A powder feeder of up to 15 kg stands on three adjustable supports, and its sole must ride 0.05 to 0.1 mm above a turning die table. This part is the adjustable top of one support. Taking the sole's height as datum, a stainless pillar ends 29 mm below it, with an M16 × 1.5 hole 32 mm deep. A lock nut 8 mm high has to fit on the pillar. The feeder's lug, 30 mm across with a 10.5 mm hole, rests on the part, and an M10 hand screw comes down through the lug to 13 mm below the datum. Fitters set the height by hand, amid fine powder. With two feeders on each press, 240 are needed a year.

The height must be set finely and then held, while the feeder comes off and on without disturbing it. So the adjusting thread and the holding thread are separate, in one turned piece.

Outside is M16 × 1.5: a twelfth of a turn moves the feeder by 0.125 mm. About 25 mm of it sits in the pillar. Brass runs on the stainless pillar without seizing, and C360 cuts fast.

The head is 28 mm across, which gives the lug a broad seat, and knurled for the fingers. It is 16 mm high, so 5 mm remain between it and the lock nut for adjustment. The M10 hole is tapped 16 mm deep for the hand screw. Its drilled end lies inside the run-out groove, where at least 1.9 mm of wall remains, which is enough for a third of the feeder's weight and a hand-tight screw.

The part in OpenSCAD (millimetres):

```openscad
// Levelling screw. Three of them set the feeder's sole 0.05 to 0.1 above the table; a lock nut takes the play out of each thread.

$fn = 96;
eps = 0.01;

LEVELLING_L = 54;
thread_d = 16;
pitch = 1.5;
thread_end = -19;
head_d = 28;
head_z = -16;
edge = 1;
bore_d = 10;
bore_z = -18;

// The step of a thread's run-out groove, DIN 76.
function relief(d, pitch) = d - 1.5 * pitch;

// A shaft along z from start, through steps [diameter, end], with chamfered ends.
module stepped(start, steps, edge = 0.5) {
    n = len(steps) - 1;
    r0 = steps[0][0] / 2;
    r1 = steps[n][0] / 2;
    z = steps[n][1];
    rotate_extrude()
        polygon([
            [0, start],
            [r0 - edge, start],
            [r0, start + edge],
            for (i = [0 : n - 1]) each [
                [steps[i][0] / 2, steps[i][1]],
                [steps[i + 1][0] / 2, steps[i][1]]
            ],
            [r1, z - edge],
            [r1 - edge, z],
            [0, z]
        ]);
}

difference() {
    stepped(-LEVELLING_L, [
        [thread_d, thread_end],
        [relief(thread_d, pitch), head_z],
        [head_d, 0]  // knurled
    ], edge = edge);
    translate([0, 0, bore_z])
        cylinder(d = bore_d, h = -bore_z + eps);
}
```
